In a treat thrower one small motor must both cock a striker and advance the treat rotor. Heights are from the underside of a 2 mm frame plate that has a 19.7 mm hole on the motor's axis. The motor's face is 12 mm up, and a boss 7.2 mm across stands 1 mm down from it; its shaft, 5.4 mm with flats 3.7 mm apart, reaches down to 3.5 mm and takes a 2.2 mm screw in its end. The rotor gear, module 1 with 68 teeth, is 42.5 mm away, from 2.1 to 8.1 mm up, and must turn a quarter for each throw. The striker's finger is 3 mm wide and stands 6.5 to 1.7 mm below the plate, its middle 5.5 mm to one side. It must be drawn from 9.3 to 28.9 mm behind the axis against 7 N, then let go at once. A turn takes 2.4 s, and torque is limited to 0.17 N m. We need 10,000 a year.

A quarter turn of 68 teeth is 17 teeth, so a 17-tooth pinion does it in one turn of the cam. I mould cam, journal and pinion in one piece of PA6, which fixes the release against the pinion's teeth. The pinion is 19 mm across and the journal 19.3 mm, so the piece goes up through the plate's hole from below and runs in it.

The cam rises evenly from 8 to 29.2 mm over 295°, then drops in a step. An even rise keeps the torque low: 7 N at 4.1 mm per radian is about 0.03 N m. The finger's friction, at a coefficient of 0.15 and 29 mm out, adds as much, so cocking takes about 0.06 of the 0.17 N m. The small radius leaves about 2.3 mm in front of the resting finger, so it doesn't land on the cam. At 0.17 N m a tooth carries 20 N. The cam is hollowed underneath for even walls, and the flats carry the torque while a screw from below holds it on the shaft.

The model, in CadQuery:

```python
"""Cam gear. Snail cam, journal and pinion in one, about z; a screw draws it onto the motor's shaft.
z = 0 is the cam's underside, 5.7 mm below the plate's. Constants that end in _Z are heights above the floor, where the plate's underside is at 278."""

import math
import cadquery as cq

SIDES = (1, -1)
PLATE = 2.0  # inner mouldings
DRAFT = 0.7  # degrees, on ribs and bosses
SMALL_CLEAR = 2.4
TILT_Z = 250
WORM_M = 0.8
SECTOR_TEETH = 58
WORM_D = 9.6
WORM_Z = TILT_Z + (WORM_M * SECTOR_TEETH + WORM_D) / 2
FRAME_Z = WORM_Z
FRAME_TOP = FRAME_Z + PLATE
GEAR_M = 1
PINION_TEETH = 17
GEAR_W = 6
ROTOR_Z = FRAME_TOP + 0.1
CAM_BEARING = -14  # degrees from the rotor to the cam
CAM_Z, CAM_T, CAM_R, CAM_STEP, JOURNAL_D = 272.3, 4.4, (8, 29.2), 80, 19.4
CAM_HUB_GAP = 1.8  # under the treat motor's face: the gate's vestige on the hub clears the motor's boss
FLAT_MOTOR_Z = 290
FLAT_SHAFT = (5.4, 3.7, 8.5)


def sin(degrees):
    return math.sin(math.radians(degrees))


def cos(degrees):
    return math.cos(math.radians(degrees))


def tan(degrees):
    return math.tan(math.radians(degrees))


def polar(r, degrees):
    return r * cos(degrees), r * sin(degrees)


def peg(x, y, root, tip, d, draft=DRAFT):
    """A drafted boss or core pin, d across at its tip."""
    height = tip - root
    return cq.Solid.makeCone(d / 2 + height * tan(draft), d / 2, height, cq.Vector(x, y, root))


def toothed(module, teeth, first, backlash, z):
    """The outline of an involute gear at height z."""
    pitch, base = module * teeth / 2, module * teeth / 2 * cos(20)
    involute = lambda r: math.sqrt((r / base) ** 2 - 1) - math.acos(base / r)
    half = lambda r: math.degrees((math.pi * module / 2 - backlash) / (2 * pitch) + involute(pitch) - involute(r))
    root, tip = pitch - 1.25 * module, pitch + module
    radii = (base, pitch, tip)
    outline = cq.Workplane("XY", origin=(0, 0, z)).moveTo(*polar(root, first - 360 / teeth + half(base)))
    for k in range(teeth):
        middle = first + 360 * k / teeth
        up, down = ([polar(r, middle + s * half(r)) for r in radii] for s in (-1, 1))
        outline = (
            outline.lineTo(*polar(root, middle - half(base)))
            .lineTo(*up[0])
            .threePointArc(up[1], up[2])
            .lineTo(*down[2])
            .threePointArc(down[1], down[0])
            .lineTo(*polar(root, middle + half(base)))
        )
    return outline.close()


def snail(inset, z=0):
    """The cam's outline: a dwell, an even rise and the step."""
    low, high = (r - inset for r in CAM_R)
    rise = [polar(low + (high - low) * k / 16, CAM_STEP + 50 + 295 * k / 16) for k in range(17)]
    tip, foot = polar(high, CAM_STEP - math.degrees(inset / high)), polar(low, CAM_STEP - math.degrees(inset / low))
    return (
        cq.Workplane("XY", origin=(0, 0, z))
        .moveTo(*foot)
        .threePointArc(polar(low, CAM_STEP + 25), rise[0])
        .spline(rise[1:], includeCurrent=True)
        .threePointArc(polar(high, CAM_STEP - 9), tip)
        .close()
    )


def flat_shaft(z0, z1, grow=0.0):
    d, flats, _ = FLAT_SHAFT
    plane = cq.Workplane("XY", origin=(0, 0, z0))
    return plane.circle((d + grow) / 2).extrude(z1 - z0).intersect(
        cq.Workplane("XY", origin=(0, 0, z0 - 1)).rect(2 * d, flats + grow).extrude(z1 - z0 + 2)
    )


teeth_z, floor = ROTOR_Z - CAM_Z, FLAT_MOTOR_Z - FLAT_SHAFT[2] - CAM_Z

cam = cq.Solid.makeLoft([snail(0.06).val(), snail(0, CAM_T).val()], True)
part = (
    cq.Workplane(obj=cam)
    .union(peg(0, 0, CAM_T, teeth_z, JOURNAL_D - 0.1, 1))
    .union(toothed(GEAR_M, PINION_TEETH, CAM_BEARING + 180, 0.12, teeth_z).extrude(GEAR_W + 0.5))
    .union(peg(0, 0, teeth_z + GEAR_W, FLAT_MOTOR_Z - CAM_HUB_GAP - CAM_Z, 9))
    .cut(snail(2.2).extrude(CAM_T - PLATE))
    .cut(peg(0, 0, 0, floor - PLATE, 2 * CAM_R[0] - 3.8))
    .cut(flat_shaft(floor, floor + 12, 0.06))
    .cut(cq.Workplane("XY").circle(SMALL_CLEAR / 2).extrude(floor))
)
for s in SIDES:
    part = part.cut(peg(0, s * 4.7, 0, teeth_z + GEAR_W - 1.5, 2))

result = part
```
